Behind the battery of a works cart we need a cross wall that ties two lengthwise channels together, holds up the deck's seam and carries the charger.

Use the cart's centre line and the deck's underside as datums. The channels lie against the deck's underside. They are 160 mm deep and 8 mm thick, with their open sides facing each other. Their webs are 734 mm apart inside, their flange tips 620 mm, and the inside corners have a 10 mm radius. They are slid on from the sides, then welded.

The charger, 4.2 kg and 150 mm high, is screwed on with four M6 at 147 mm either side, 172 and 282 mm down. Cables pass at 284 mm either side, 72 mm down, in grommets that seat in a 60 mm hole. A load's foot can put 12.3 kN on the seam at mid-span. Stay within 400 mm of the deck. Yearly need: 60.

One flat plate can do all three jobs, so I cut it by laser from 8 mm S235 and weld it in. It is 734 mm wide, to reach both webs, and 322 mm deep, which backs the charger over its full height.

Each side has a slot 12 mm high for the channel's lower flange, which lets the beams slide on from the sides with the plate standing. It leaves 2 mm above and below the flange, because a cold-formed channel can be 1 mm out in depth, and a flange that leans by one degree is another 1 mm out at its tip. A closer slot with 0.5 mm of play would be 1.5 mm short of that, and the beams could jam. The upper flange and the flange tips have the same 2 mm of room. The corners that enter the channels are cut back by 15 mm to clear the 10 mm radius.

A foot at mid-span gives 12.3 x 0.734 / 4 = 2.3 kN m. On the full depth that is only 16 MPa.

At 8 mm the plate also takes M6 threads directly, so the charger's screws need no nuts on the battery side. Two 60 mm holes take the grommets, and the lower corners are rounded to 20 mm.

The part in OpenSCAD (millimetres):

```openscad
// Rear bulkhead. X = 0 is the cart's centre line; Y is the height above the floor, with the deck's underside at 462 (TOP).

$fn = 96;
eps = 0.01;

SIDES = [-1, 1];
DECK_Z = 470;
PLATE_T = 8;
TOP = DECK_Z - PLATE_T;
LEDGE_T = 5;
// cold-formed channel to EN 10162, with parallel flanges
BEAM_H = 160;
BEAM_B = 65;
BEAM_T = 8;
SNIPE = 15;  // clears the channel's inside radius of 10
BEAM_Z = TOP - BEAM_H / 2;
SOFFIT = TOP - BEAM_H;
INNER_X = 375;
LOOP_LEG = 67;
BULKHEAD_LOW = 140;
BULKHEAD_PLAY = 2;  // the play takes up the channels' errors in depth and squareness
BULKHEAD_R = 20;
TOE_X = INNER_X - BEAM_B - BULKHEAD_PLAY;
WINDOW_D = 60;
BATTERY_WINDOW = [284, TOP - LEDGE_T - LOOP_LEG];
CHARGER_Z = 235;
CHARGER_SCREWS = [294, 110];

// A pattern of four holes.
function corners(span, centre = [0, 0]) =
    [for (a = SIDES, b = SIDES) centre + [a * span[0], b * span[1]] / 2];

// Fills the room between the inner beams, into their hollows.
module tie_outline() {
    width = 2 * (INNER_X - BEAM_T);
    height = BEAM_H - 2 * (BEAM_T + BULKHEAD_PLAY);
    translate([0, BEAM_Z]) {
        square([2 * TOE_X, BEAM_H], center = true);
        hull() {
            square([width, height - 2 * SNIPE], center = true);
            square([width - 2 * SNIPE, height], center = true);
        }
    }
}

// A tie that hangs down to low.
module bulkhead_outline(low, width) {
    height = SOFFIT - low - (width > 2 * TOE_X ? BULKHEAD_PLAY : 0);
    tie_outline();
    hull() {
        for (s = SIDES)
            translate([s * (width / 2 - BULKHEAD_R), low + BULKHEAD_R])
                circle(BULKHEAD_R);
        translate([-width / 2, low + BULKHEAD_R])
            square([width, height - BULKHEAD_R]);
    }
    translate([0, SOFFIT])
        square([min(width, 2 * TOE_X), BEAM_T], center = true);
}

module holes(points, d) {
    for (p = points)
        translate([p[0], p[1], -eps])
            cylinder(d = d, h = PLATE_T + 2 * eps);
}

CHARGER_TAPS = corners(CHARGER_SCREWS, [0, CHARGER_Z]);
BATTERY_WINDOWS = [for (s = SIDES) [s * BATTERY_WINDOW[0], BATTERY_WINDOW[1]]];

difference() {
    linear_extrude(PLATE_T)
        bulkhead_outline(BULKHEAD_LOW, 2 * (INNER_X - BEAM_T));
    holes(BATTERY_WINDOWS, WINDOW_D);
    holes(CHARGER_TAPS, 6);  // M6
}
```
